Between the sample chamber of a spectrophotometer and the cover round it there is a gap that would let room light and spilled liquid into the case. The chamber's outside wall measures 133.3 x 161.8 mm there, with 5.1 mm corner radii, and has a flat ledge 5 mm wide all round; the cover comes straight down at assembly and stops with its flat underside 3.5 mm above that ledge, its opening standing 1.2 mm clear of the wall. Four M4 screws through the cover's side walls then clamp it to the base. Both are mouldings whose heights vary a little, and the seal must not hold the cover up. It sees 5 to 35 °C, water and now and then some ethanol, and 3,000 are needed a year.

A soft ring that is thicker than the gap closes it whatever the mouldings do. I take black closed-cell foam 5 mm thick, which the cover squeezes to 3.5 mm, or by 30 %. The cover could sit up to 1.5 mm high before contact is lost. Soft grades take some 15 to 40 kPa at that squeeze, which on the 2,280 mm² pressed makes about 35 to 90 N. The cover with its lid and electronics weighs only about 1.3 kg, or 13 N, so the foam would hold it up if it were merely laid on: it must be pushed down onto its seats by hand while its four side screws are tightened. At 300 N a screw and a friction of 0.2 they then hold 240 N, and the foam can't lift it. Closed cells don't soak up a spill.

The ring is 5 mm wide and fills the ledge: 133.3 x 161.8 mm inside, 143.3 x 171.8 mm outside, with corners that follow the wall. As the cover's opening stands 1.2 mm off the wall, 3.8 mm of that width is pressed.

It is cut in one piece on a steel-rule die, so it has no joint for light or liquid to pass. The section is a plain rectangle, because the ledge and the cover's underside are both flat.

CAD program (CadQuery, mm):

```python
"""Well gasket. Soft closed-cell foam, squeezed by 30% between the chamber's ledge and the cover's sill.

Drawn unsqueezed, at its place in the instrument's x and y, but with its underside at z = 0 instead of LEDGE_Z.
"""

from math import radians, tan
import cadquery as cq


def slope(angle):
    return tan(radians(angle))


WALL = 3
DRAFT = 0.75
EDGE_R = 4
WELL_X = 298.5
SILL_Z = 108
BASE_Z = 14
CHAMBER_W, CHAMBER_FRONT, CHAMBER_BACK = 131, 22.5, 182
GASKET_W = 5
GASKET_T = 5
LEDGE_Z = SILL_Z - WALL - 0.7 * GASKET_T


def round_tub(grow, z0, z1):
    """A block with the outline that the sample chamber has at its ledge, grown all round."""
    grow += (LEDGE_Z - BASE_Z) * slope(DRAFT)
    return (
        cq.Workplane("XY", origin=(WELL_X, (CHAMBER_FRONT + CHAMBER_BACK) / 2, z0))
        .rect(CHAMBER_W + 2 * grow, CHAMBER_BACK - CHAMBER_FRONT + 2 * grow)
        .extrude(z1 - z0)
        .edges("|Z")
        .fillet(EDGE_R + grow)
    )


result = round_tub(GASKET_W, 0, GASKET_T).cut(round_tub(0, 0, GASKET_T))
```
